A sealed keypad is a stack: a circuit board with switches below, and a thin polyester film with raised keys on top. The layer between them has to join the two and leave the switches free.

From the centre, x right, y up, in mm:

- Board and film: 108 × 153, corners of radius 2.
- A clear pane, 82 × 50 and 1 thick, with corners of radius 2, lies in the same layer at (0, 38) and ends level with it.
- One round key, 14.4 across, at (0, 1).
- Seventeen square keys of 12.4, at: (−38.2, 0.5), (−38.2, −12.6), (−38.2, −25.7), (−38.2, −38.8); (23, 2), (38.2, 2); (0, −21.5); (−15.2, −38.4), (0, −38.4), (15.2, −38.4); (38.2, −21), (38.2, −34.4); and y = −62.2 at x = −38.2, −19.1, 0, 19.1, 38.2.
- The film must not sag at the edges of the keys.
- 400 a year.

The layer is flat, has many openings and must stick on both faces, so it is cut from polyester film that already carries adhesive on both sides. Cutting needs no mould, and polyester matches the film above it.

It is 1 mm thick, like the pane, so that the top film lies level across both. The pane's opening is 82.5 × 50.5 mm, which leaves 0.25 mm all round to drop it in.

Each key opening is 1 mm smaller than its key: 11.4 mm square, or 13.4 mm for the round one. The spacer therefore reaches 0.5 mm under the key's edge on every side and carries the film there, while the middle stays free to be pressed.

The closest keys are 13.1 mm apart, so the narrowest web between two openings is 1.7 mm. That is still wider than the film is thick, and it can be handled when the liner comes off. An air channel parts it in the middle, into two tongues that stand out only 5 mm each.

Without channels, the spacer shuts in the air under each key. A press that squeezes this air by a tenth raises its pressure by about 0.011 N/mm², which over the 130 mm² of a square opening adds 1.4 N to the switch's own force. Channels 1.5 mm wide are therefore cut through it from opening to opening, so that all 18 keys share their air. The same press then squeezes it by less than 1/180, and adds under 0.1 N. The channels branch but close no loop, or a piece would fall out, and none reaches the outer edge, which keeps liquids out. Where one meets a key's edge, the film has to bridge only 1.5 mm, too little to sag.

CAD program (CadQuery, mm):

```python
"""Keypad spacer."""

import cadquery as cq

KEYPAD_W = 108
KEYPAD_H = 153
KEYPAD_R = 2
SHIM_T = 1
SCREEN_Y = 38
PANE_SIZE = (82, 50)
KEY = 12.4
VACUUM_KEY_D = 14.4
VACUUM_KEY = (0, 1)
SQUARE_KEYS = [
    *[(-38.2, 0.5 - 13.1 * k) for k in range(4)],  # modes
    (23, 2), (38.2, 2),  # functions
    (0, -21.5), *[(15.2 * k, -38.4) for k in (-1, 0, 1)],  # arrows
    (38.2, -21), (38.2, -34.4),  # tabs
    *[(19.1 * k, -62.2) for k in range(-2, 3)],  # run control
]
CHANNEL_W = 1.5
CHANNELS = [  # for air, between key centres; they join all keys and close no loop
    ((-38.2, 0.5), (-38.2, -62.2)),  # down the modes
    ((0, 1), (0, -62.2)),  # from the round key through the arrows
    ((38.2, 2), (38.2, -62.2)),  # down the tabs
    ((23, 2), (38.2, 2)),  # functions
    ((-15.2, -38.4), (15.2, -38.4)),  # lower arrows
    ((-38.2, -62.2), (38.2, -62.2)),  # run control
]

pane = (
    cq.Workplane("XY")
    .center(0, SCREEN_Y)
    .rect(PANE_SIZE[0] + 0.5, PANE_SIZE[1] + 0.5)
    .extrude(SHIM_T)
    .edges("|Z")
    .fillet(2)
)

square_keys = (
    cq.Workplane("XY")
    .pushPoints(SQUARE_KEYS)
    .rect(KEY - 1, KEY - 1)
    .extrude(SHIM_T)
    .edges("|Z")
    .fillet(1)
)

vacuum_key = (
    cq.Workplane("XY")
    .center(*VACUUM_KEY)
    .circle((VACUUM_KEY_D - 1) / 2)
    .extrude(SHIM_T)
)

spacer = (
    cq.Workplane("XY")
    .rect(KEYPAD_W, KEYPAD_H)
    .extrude(SHIM_T)
    .edges("|Z")
    .fillet(KEYPAD_R)
    .cut(pane)
    .cut(square_keys)
    .cut(vacuum_key)
)

for (x0, y0), (x1, y1) in CHANNELS:
    channel = (
        cq.Workplane("XY")
        .center((x0 + x1) / 2, (y0 + y1) / 2)
        .rect(abs(x1 - x0) + CHANNEL_W, abs(y1 - y0) + CHANNEL_W)
        .extrude(SHIM_T)
    )
    spacer = spacer.cut(channel)

result = spacer
```
